A drive belt passes up through a slot in the flat steel deck of a laboratory pump, into a hollow block that stands on the deck. Liquid spilled on the deck can creep under the block. Design the piece that stops it running down the slot onto the electrics below.

The slot is 12.4 × 43 mm with 2 mm corners, and must stay fully open for the belt and pulley. From its centre, the block's inner wall is 9.1 mm away on one long side, and a removable cover is 8.8 mm away on the other. Above the deck, a fixed bearing plate overhangs the first side at 2.5 mm, and a turning pulley hub passes over the other at 3.5 mm. Nothing loads the piece. It is fitted to the coated deck before the block. We need 500 a year.

A low dam round the slot is enough, since only creeping liquid gets this far. I cut a closed ring from 2 mm EPDM sheet with an adhesive back. It seals against the coated deck without screws, which would need more holes to leak.

The inside matches the slot, 12.4 × 43 mm with 2 mm corners, so nothing narrows the belt's way. The strip is 2 mm wide, which makes the outside 16.4 × 47 mm. That leaves 0.9 mm to the block's wall and 0.6 mm to the cover, so the block can be lowered over it.

Height is set by the bearing plate at 2.5 mm: a 2 mm rim passes under it with 0.5 mm to spare, and clears the hub by 1.5 mm. A laser cuts the ring from flat sheet with no die to make.

CAD program (CadQuery, mm):

```python
"""Belt rim. Stands round the belt's hole in the deck, and keeps spills from running into it"""

import cadquery as cq

BELT_HOLE = (12.4, 43)
BELT_HOLE_R = 2
RIM_W = 2
RIM_H = 2


def rounded_block(size, r, height):
    """A block on the XY plane with rounded upright edges."""
    return cq.Workplane("XY").rect(*size).extrude(height).edges("|Z").fillet(r)


def band(size, r, inward, outward, height):
    """A closed strip along a rounded rectangle."""
    outer = rounded_block([v + 2 * outward for v in size], r + outward, height)
    inner = rounded_block([v - 2 * inward for v in size], r - inward, height)
    return outer.cut(inner)


result = band(BELT_HOLE, BELT_HOLE_R, 0, RIM_W, RIM_H)
```
